- Turns a crank's rotation into the stroke that opens a toy robot's claw.
- Datum: the forearm's axis; y toward the hand, from the crank's centre.
- Crank: a 4 mm pin on a 2 mm radius, 3.3 mm long. Its middle circles in a plane 15.4 mm behind the axis.
- Far end: a spool on the axis, with a 3 mm bore 9.4 mm long. Its top face is at y 50.3 with the claw shut, and must be pushed 4 mm further.
- A guide slot on the axis, 8.3 x 3.3 mm, at y 40 to 41.6.
- A second guide at y 19.8 to 21, 8.3 mm wide and open to the front. Its floor, and two ribs that keep the yoke on the pin, lie 17.1 mm behind the axis.
- Support ribs beside the crank stand 19 mm apart.
- The gearbox ends at y 23, so the rod can cross to the axis only beyond that.
- Thrust: 12 N. If a child holds the fingers shut, 200 N or more.
- Greased; 50,000 a year.

The crank pin moves sideways as well as along, so it works in a cross slot of 9.2 x 4.2 mm. The slot lets the pin go 2.6 mm either way, for the 2 mm it needs. The yoke round it is 16 mm wide and fits between the ribs.

The rod is 8 x 3 mm, to slide in the guide slot. It crosses to the axis between y 24 and 35, just past the gearbox. It ends 0.5 mm past the slot, in a seat for a spring that pushes the spool. A flat neck, 2.2 x 1.6 mm, leads on to a 2.8 mm pin that centres the spool.

The crossing bends the rod: at most 12 x 15.4 / (8 x 3² / 6) = 15 MPa, which is easy for acetal. At 200 N the same sum gives 257 MPa, and acetal yields at about 65. The guides share some of it, but a rod that pushed the spool directly would be up to four times too weak for held fingers. The 200 N come from the gearbox's clutch, which skips at 0.4 N m on the crank's 2 mm. Near the ends of the stroke the crank pushes harder, and fingers held shut stop it just there. So a weaker clutch is not enough: one that skips at 0.08 N m still lets the crank push with 0.08 / (0.002 x sin 30°) = 80 N at 30° from the start, or up to 103 MPa.

So the rod pushes through a spring, which stands between its seat and a slotted washer. The washer slides onto the neck from the side and rests on the top of the pin, at y 50.3. The spring is preloaded to 20 N, so the 12 N do not move it, and it gives 4 mm at no more than 40 N. If the fingers are held, the crank turns on, the neck slides into the spool's bore, and the rod bears at most 40 x 15.4 / (8 x 3² / 6) = 51 MPa.

Spring and washer are two more pieces, asked of the claw's designer:
- Washer: steel, 17 mm across like the spool, 0.8 mm thick. Its slot is 1.8 mm wide and ends 1.2 mm past the middle. Inside the wrist it has no room to slide off.
- Spring: 8.7 - 0.5 - 0.8 = 7.4 mm long when fitted, and 3.4 mm when it has given way. So it is a cone that folds flat, of 1.2 mm spring steel wire, 7.2 mm wide at the rod and 16.6 mm at the washer, with 2.9 working coils and a free length of 11.5 mm. With mean radii of 3 and 7.7 mm its rate is 80,000 x 1.2⁴ / (16 x 2.9 x (3 + 7.7) x (3² + 7.7²)) = 4.9 N/mm, so it ends at 20 + 4 x 4.9 = 39.6 N. Its pitch must grow toward the wide end: at an even pitch the wide coils would touch first, and the force would pass 40 N. The wire carries 8 x 40 x 15.4 / (3.14 x 1.2³) = 908 MPa in shear, about half its tensile strength.

Held fingers still have to be tested.

Acetal slides well on the guides, which are ABS. The crank's pin is acetal too, and that pair wears and squeaks when dry, so it needs the grease. The whole shape moulds without slides.

The model, in FreeCAD:

```python
"""Pushrod. Drawn at the top of its stroke: a yoke for the crank pin, a seat for the spring that pushes the spool, and a guide pin for the spool.
Here y starts at the elbow and points away from the hand: the crank's centre is at y -50, and the brief's y 50.3 is y -100.3. z points to the front."""

import FreeCAD as App
import Part
from FreeCAD import Vector

PLAY = 0.2  # between moulded pieces

CRANK_Y = -50
CRANK_R = 2
CRANK_PIN = 4
YOKE_Z = -15.4
ROD_WIDE = 8
ROD_THICK = 3
STEP_Y = (-76, -85)  # where the pushrod crosses to the forearm's axis
WRIST_Y = -106
SPOOL_HALF = 3.7
SEAT_Y = -92.1  # the spring's seat, just past the guide slot
NECK_WIDE, NECK_THICK = 2.2, 1.6  # the slotted washer under the spring slides onto it


def prism(points, way):
    """A solid from a closed outline of 3D points, extruded by a vector."""
    return Part.Face(Part.makePolygon(points + points[:1])).extrude(way)


def upright_edges(shape, at_y):
    """The yoke's edges along z at a given y."""
    return [e for e in shape.Edges
            if abs(e.CenterOfMass.z - YOKE_Z) < 0.01 and abs(e.CenterOfMass.y - at_y) < 0.01]


y, end, t, w = CRANK_Y + CRANK_R, WRIST_Y + CRANK_R + SPOOL_HALF, ROD_THICK / 2, ROD_WIDE / 2
low = YOKE_Z - t

# yoke
half = [(w, STEP_Y[0]), (w, y - 7), (8, y - 5), (8, y + 5)]
outline = half + [(-px, py) for px, py in reversed(half)]
yoke = prism([Vector(px, py, low) for px, py in outline], Vector(0, 0, ROD_THICK))
yoke = yoke.makeFillet(1, upright_edges(yoke, y - 5))
yoke = yoke.makeFillet(1.5, upright_edges(yoke, y + 5))

# slot for the crank pin
r = (CRANK_PIN + PLAY) / 2
run = CRANK_R + 0.5
slot = Part.Wire([
    Part.LineSegment(Vector(-run, y - r, low), Vector(run, y - r, low)).toShape(),
    Part.Arc(Vector(run, y - r, low), Vector(run + r, y, low), Vector(run, y + r, low)).toShape(),
    Part.LineSegment(Vector(run, y + r, low), Vector(-run, y + r, low)).toShape(),
    Part.Arc(Vector(-run, y + r, low), Vector(-run - r, y, low), Vector(-run, y - r, low)).toShape(),
])
yoke = yoke.cut(Part.Face(slot).extrude(Vector(0, 0, ROD_THICK)))

# rod, from the yoke to the spring's seat
side = [(low, STEP_Y[0]), (YOKE_Z + t, STEP_Y[0] + 2), (t, STEP_Y[1] + 2), (t, SEAT_Y), (-t, SEAT_Y), (-t, STEP_Y[1])]
rod = prism([Vector(-w, py, pz) for pz, py in side], Vector(ROD_WIDE, 0, 0))

boss = Part.makeBox(3.6, 2.2, ROD_THICK, Vector(-1.8, SEAT_Y - 1.2, -t))  # centres the spring
neck = Part.makeBox(NECK_WIDE, SEAT_Y + 1 - (end - 1), NECK_THICK, Vector(-NECK_WIDE / 2, end - 1, -NECK_THICK / 2))

# guide pin
pin = Part.makeCylinder(t - 0.1, 8.5, Vector(0, end, 0), Vector(0, -1, 0))  # its top holds the washer
tip = Part.makeCone(t - 0.1, t - 0.6, 0.5, Vector(0, end - 8.5, 0), Vector(0, -1, 0))

result = yoke.multiFuse([rod, boss, neck, pin, tip]).removeSplitter()
Part.show(result)
```
